We need 1,500 covers a year to close the electronics bay of an indoor servo joint, carry heat from its transistors and be clamped between the joint's body and the user's frame. The body's rear rim, the datum, is 49 mm across with a flat at y = −23.2; its 42 mm circle carries four 5 mm hollow dowels, 1.2 high, for M3 frame screws (45°, then every 90°) and three M2 threads (90°, 210°, 330°). Transistors stand at x = −16.1, y = 0 and ±4.8, their tops 0.8 mm short of the datum under a soft pad pressed to 1.15; live pins in 1.8 mm sleeves, also ending 0.8 short, stand at x = −19.9, y = 0 and ±5, a 13.3 mm wide socket at the flat rises 1.6 mm past the datum, an address switch at x = 12.6, with a lamp beside it, rises 0.6, and a spinning 14.3 mm tube with a 12.7 mm cable bore rises 1.0.

The cover has to conduct heat and lie flat under the frame, so it is a 3 mm disc of 6061-T6, turned from bar and then milled. A pocket 1.8 mm deep clears the electronics and leaves a 1.2 mm floor. Over the transistors I leave the metal standing as a land, cut back by only 0.35 mm: 0.8 plus 0.35 gives the pad its 1.15 mm. Round recesses keep the land away from the live pins. The land measures 14.6 mm along y. The pad would need only 14, but then the recess at y = +5 would leave a web only 0.28 mm thick against the pocket, which might tear in milling and drop a sliver among the pins; at 14.6 mm the web is 0.6 mm.

The spinning tube ends in a recess 15 mm wide and 1.5 deep, with 0.5 mm left at its end. Behind that the hole narrows to 12.7, in line with the tube's bore, so a cable slides past without finding the electronics. The wall round the recess leaves only 0.35 mm round the tube as a way into the bay.

A window of 5 × 8.5 mm reaches the switch and shows the lamp. Seats of 5.1 mm fit the dowels, and the M2 heads sink 0.1 mm below the rear face so that the frame lies flat.

The model, in CadQuery:

```python
"""Rear cover."""

import math
import cadquery as cq

NECK_D = 49
BORE_D = 12.7
CAP_L, RING_L, RUNNING_GAP, FLANGE_L, NECK_L, COVER_L = 2.8, 20.5, 0.5, 3, 5, 3
COVER_CHAMFER = 0.5
SEAM = 0.1
FLAT_Y = 23.2  # flat on neck and cover, at the socket
BEARING_W = 5
SPACER_L = 6.8
BOSS_L = 6.5
COLLAR_HUB_L = 2
PLATE_T = 0.8
CODE_T = 1
READ_GAP = 0.4
CHIP_H = 0.9
BOARD_T = 1.6
TAB_W = 14
FET_X = -16.1
FET_H = 1
SWITCH_X = 12.6
PAD_L = 13.5
PAD_FITTED = 1.15
PLUG_X = 19.9
PLUG_PITCH = 5
PHASE_PINS = [(-PLUG_X, PLUG_PITCH * n) for n in (1, 0, -1)]
FLANGE_AT = CAP_L + RING_L + RUNNING_GAP
COVER_AT = FLANGE_AT + FLANGE_L + NECK_L
SLEEVE_AT = BOSS_L  # the body's sleeve and the front bearing begin here, measured from the joint's output face
SPACER_AT = SLEEVE_AT + BEARING_W
REAR_BEARING_AT = SPACER_AT + SPACER_L
COLLAR_AT = REAR_BEARING_AT + BEARING_W
CODE_AT = COLLAR_AT + COLLAR_HUB_L + PLATE_T
BOARD_AT = CODE_AT + CODE_T + READ_GAP + CHIP_H
PARTS_AT = BOARD_AT + BOARD_T
POCKET_D = 46
POCKET_R = 1.6
MOUNT_PCD = 42
MOUNT_ANGLES = (45, 135, 225, 315)
POST_D, LOBE_D = 6, 4.6
DOWEL_D = 5
DOWEL_L = 1.2
COVER_ANGLES = (90, 210, 330)
OPENING_W, SILL_T = TAB_W + 0.5, 1.5  # the sill closes the bay behind the flat and carries the board's tab
COVER_POCKET_L, COVER_HUB_D, TAIL_ROOM_D, TAIL_ROOM_L = 1.8, 17.5, 15, 1.5
MOUNT_HOLE, DOWEL_SEAT_D, DOWEL_SEAT_L = 3.4, DOWEL_D + 0.1, DOWEL_L + 0.3
COVER_HOLE, SCREW_HEAD_D, HEAD_SUNK = 2.4, 4.5, 0.1  # ISO 10642 M2, below the mounting face
SINK_D = SCREW_HEAD_D + 2 * HEAD_SUNK
WINDOW_Y, WINDOW_W, WINDOW_L, WINDOW_R = 1, 5, 8.5, 1.1
COVER_WALL, SOCKET_RELIEF = SILL_T, COVER_POCKET_L
LAND_L = PAD_L + 1.1  # the land that the thermal pad lies on; it leaves a web of 0.6 between pin recess and pocket
PAD_SEAT_W, PAD_SEAT_L, PAD_SEAT_DEPTH = 6, 16, PARTS_AT + FET_H + PAD_FITTED - COVER_AT
PIN_ROOM_D = 3.6


def polar(radius, angle):
    return radius * math.cos(math.radians(angle)), radius * math.sin(math.radians(angle))


POSTS = [polar(MOUNT_PCD / 2, a) for a in MOUNT_ANGLES]
COVER_SCREWS = [polar(MOUNT_PCD / 2, a) for a in COVER_ANGLES]


def as_milled(sketch, radius):
    """What a cutter of this radius can reach of an outline."""
    largest = max(sketch.reset().faces().vals(), key=lambda f: f.Area())
    reached = largest.outerWire().offset2D(-radius)[0].offset2D(radius)[0]
    return cq.Sketch().face(reached)


def bay_outline(play=0.0):
    """The electronics bay, round the posts and screw bosses."""
    bay = (
        cq.Sketch()
        .circle(POCKET_D / 2 - play)
        .push(POSTS)
        .circle(POST_D / 2 + play, mode="s")
        .reset()
        .push(COVER_SCREWS)
        .circle(LOBE_D / 2 + play, mode="s")
        .reset()
        .clean()
    )
    return as_milled(bay, POCKET_R)


def cover_pocket_outline():
    """The room over the board's parts, round the hub and the heat land."""
    room = (
        bay_outline(play=0.5)
        .circle(COVER_HUB_D / 2, mode="s")
        .push([(-NECK_D / 4, 0)])
        .rect(NECK_D / 2, LAND_L, mode="s")
        .reset()
        .push([(0, COVER_WALL - FLAT_Y - NECK_L / 2)])
        .rect(NECK_D, NECK_L, mode="s")
        .reset()
        .clean()
    )
    return as_milled(room, POCKET_R - 0.05)


cover = (
    cq.Workplane("XZ")
    .polyline([
        (TAIL_ROOM_D / 2, 0), (NECK_D / 2 - SEAM, 0), (NECK_D / 2, SEAM),
        (NECK_D / 2, COVER_L), (BORE_D / 2, COVER_L),
        (BORE_D / 2, TAIL_ROOM_L), (TAIL_ROOM_D / 2, TAIL_ROOM_L)])
    .close()
    .revolve(360, (0, 0, 0), (0, 1, 0))
)
cover = cover.cut(
    cq.Workplane("XY")
    .box(NECK_D, NECK_L, COVER_L, centered=(True, False, False))
    .translate((0, -FLAT_Y - NECK_L, 0))
)
cover = cover.cut(
    cq.Workplane("XY", origin=(0, -FLAT_Y, 0))
    .box(OPENING_W, 6, SOCKET_RELIEF, centered=(True, True, False))
)
cover = cover.faces(">Z").edges().chamfer(COVER_CHAMFER)

cover = cover.cut(cq.Workplane("XY").placeSketch(cover_pocket_outline()).extrude(COVER_POCKET_L))

# room over the phase pins
cover = cover.cut(
    cq.Workplane("XY").pushPoints(PHASE_PINS).circle(PIN_ROOM_D / 2).extrude(COVER_POCKET_L)
)

# seat of the thermal pad, across the land
cover = cover.cut(
    cq.Workplane("XY").center(FET_X, 0).slot2D(PAD_SEAT_L, PAD_SEAT_W, 90).extrude(PAD_SEAT_DEPTH)
)

# window over the address switch and the lamp
cover = cover.cut(
    cq.Workplane("XY")
    .center(SWITCH_X, WINDOW_Y)
    .rect(WINDOW_W, WINDOW_L)
    .extrude(COVER_L)
    .edges("|Z")
    .fillet(WINDOW_R)
)

# the frame's screws clamp the cover onto the posts
cover = cover.cut(
    cq.Workplane("XY").pushPoints(POSTS).circle(DOWEL_SEAT_D / 2).extrude(DOWEL_SEAT_L)
)
cover = (
    cover.faces(">Z").workplane(origin=(0, 0, COVER_L))
    .pushPoints(POSTS)
    .hole(MOUNT_HOLE)
)
cover = (
    cover.faces(">Z").workplane(origin=(0, 0, COVER_L))
    .pushPoints(COVER_SCREWS)
    .cskHole(COVER_HOLE, SINK_D, 90)
)

result = cover
```
